The hollow gantry beam of a dispensing machine is open at the back. We need 300 covers a year for it.

Measure from the middle of the opening's rear plane. The beam is 98 high and fits between two posts 650 apart, whose rear faces are flush with that plane. Along its upper and lower edges, solid strips from 35.5 to 49 off the middle can be drilled and tapped. Two stepper motors stand inside, 56.4 square, centred 295 to the left and right; their rear ends are 2 in front of the plane, and they need air. Two plug sockets snap into a panel of 1.5 mm, with cut-outs of 22 x 12. They belong 45 to each side of the middle and 15 below it. Fitters take the cover off by hand with the leads unplugged. Our tumbler takes nothing longer than 300.

The sockets need a 1.5 mm panel, and that decides the sheet. It stays flat, since the motors end 2 in front of it and the beam's solid edges support it all along. I laser-cut it from 5052-H32 aluminium, 649 x 98. It lies on the rear plane, so it stands 1.5 behind the posts, and it ends 0.5 short of each, so that it doesn't ride up on a post that stands slightly proud.

Six M3 screws hold it, at x = 0 and ±290, 41 above and below the middle, where the beam is solid. Six upright slots on each side, 50 x 4, let the motors' heat out. They lie between 248 and 312 from the middle, mostly behind the motors.

At this length it can't be tumbled. The edges of outline and vents are therefore milled 0.3 x 45 degrees on both faces, for the hands that lift it off. The socket cut-outs stay square, so that the catches have a full edge to hold.

The part in FreeCAD (millimetres):

```python
"""Beam rear cover.

Seen from the machine's front, x runs to the right, y up and z toward the viewer. The origin lies 58 in front of the middle
of the opening's rear plane: that plane is z = -58, and the cover reaches from there back to z = -59.5.
"""

import FreeCAD as App
import Part
from FreeCAD import Vector

SIDES = (-1, 1)  # left and right
BASE_HALF = 325
SHEET = 1.5  # the panel that the sockets snap into
EDGE_BREAK = 0.3  # on cut edges that a hand meets
PLUG_CUTS = {10: (22, 12), 2: (12, 12)}
CHANNEL_HALF = 49
LIP_Z = 37
POST_Y = (450, 545)
BEAM_Z = 535
BEAM_Y = POST_Y[0] + LIP_Z
BEAM_BACK = BEAM_Y - POST_Y[1]
BEAM_PORTS = [(38, 5), (41, -48)]
BEAM_SOCKET_AT = (45, 520)
CLEAR = {3: 3.4, 4: 4.5, 5: 5.5, 6: 6.6, 8: 9}


def both(size):
    return (-size, size)


def rounded_panel(at, size, r):
    """A piece of the sheet with rounded corners, centred on `at`."""
    corner = Vector(at[0] - size[0] / 2, at[1] - size[1] / 2, BEAM_BACK - SHEET)
    box = Part.makeBox(size[0], size[1], SHEET, corner)
    return box.makeFillet(r, [e for e in box.Edges if e.BoundBox.ZLength > SHEET / 2])


def upright_slot(at, length, width):
    """A slot along y with round ends, through the sheet."""
    x, y = at
    r = width / 2
    h = length / 2 - r
    z = BEAM_BACK - SHEET
    a, b = Vector(x + r, y - h, z), Vector(x + r, y + h, z)
    c, d = Vector(x - r, y + h, z), Vector(x - r, y - h, z)
    wire = Part.Wire([
        Part.LineSegment(a, b).toShape(),
        Part.Arc(b, Vector(x, y + h + r, z), c).toShape(),
        Part.LineSegment(c, d).toShape(),
        Part.Arc(d, Vector(x, y - h - r, z), a).toShape(),
    ])
    return Part.Face(wire).extrude(Vector(0, 0, SHEET))


BEAM_SOCKETS = [(s * BEAM_SOCKET_AT[0], BEAM_SOCKET_AT[1] - BEAM_Z) for s in SIDES]
BEAM_REAR_SCREWS = [Vector(x, y, BEAM_BACK - SHEET) for x in (-290, 0, 290) for y in both(BEAM_PORTS[1][0])]

cover = rounded_panel((0, 0), (2 * BASE_HALF - 1, 2 * CHANNEL_HALF), 1.5)
vents = [upright_slot((s * x, 0), 50, 4) for s in SIDES for x in range(250, 311, 12)]  # vents over the X motors
cover = cover.cut(vents).Solids[0]

# the edges around the front and rear faces
middle = BEAM_BACK - SHEET / 2
rims = [e for e in cover.Edges if abs(e.CenterOfMass.z - middle) > SHEET / 4]
cover = cover.makeChamfer(EDGE_BREAK, rims)

sockets = [rounded_panel(place, PLUG_CUTS[10], 1) for place in BEAM_SOCKETS]
holes = [Part.makeCylinder(CLEAR[3] / 2, SHEET, seat) for seat in BEAM_REAR_SCREWS]
cover = cover.cut(sockets + holes)

result = cover
Part.show(result)
```
